Twin cams charge a breaker's closing springs by pushing a lever aside. A roller on each side of that lever follows its cam; with two a breaker we need 6,000 a year.

The lever is 8 mm thick, and its middle plane is the datum. A hardened axle, 8.01 mm in diameter and 20 mm long, turns in it and sticks out equally on both sides. The rollers have to stay on the axle by themselves. The cams are 5 mm thick and centred 7 mm from the datum. With the springs released, the axle stands 21 mm from the cam shaft's axis and the cam's surface 13 mm. On the right a hook swings past, 11 mm from the datum.

Fully charged, the springs' 1900 N (an estimate) acts at 52 mm from the lever's pivot and the cams at 44 mm. That makes 2.2 kN, or 1.1 kN a roller. Charging takes about 5 s, and the contact is greased.

A small roller under 1.1 kN is a matter of surface pressure. For an 8 mm radius on a flat track 5 mm wide, 0.418 x √(1100 x 206,000/(5 x 8)) gives about 1000 MPa, which would dent soft steel. So the rollers are turned from 100Cr6 bar, hardened right through and ground.

- **Outside:** 16 mm, which fills the distance from axle to cam, 21 - 13 = 8 mm.
- **Width:** 5.5 mm. It covers the cam's 5 mm with 0.3 mm over on the inside and 0.2 mm on the outside, so the roller's edge can't wear a step in the cam. From 4.2 to 9.7 mm off the datum, it clears both the lever and the hook.
- **Bore:** 7.98 mm, a press fit 0.03 mm tight on the axle. The rollers hold themselves without clips, for which the hook leaves little room, and they keep the axle in the lever. Both turn with it, so the sliding takes place in the lever's bore.

The part in FreeCAD (millimetres):

```python
"""Cam roller. z runs outward along the axle from the roller's inner face, 4.2 mm off the lever's middle plane."""

import FreeCAD as App
import Part
from FreeCAD import Vector

DOWEL_UNDER = 0.02
ROLLER_R = 8


def make_ring(bore, outside, length):
    """A plain ring that stands on z = 0."""
    ring = Part.makeCylinder(outside / 2, length)
    return ring.cut(Part.makeCylinder(bore / 2, length))


result = make_ring(8 - DOWEL_UNDER, 2 * ROLLER_R, 5.5)
Part.show(result)
```
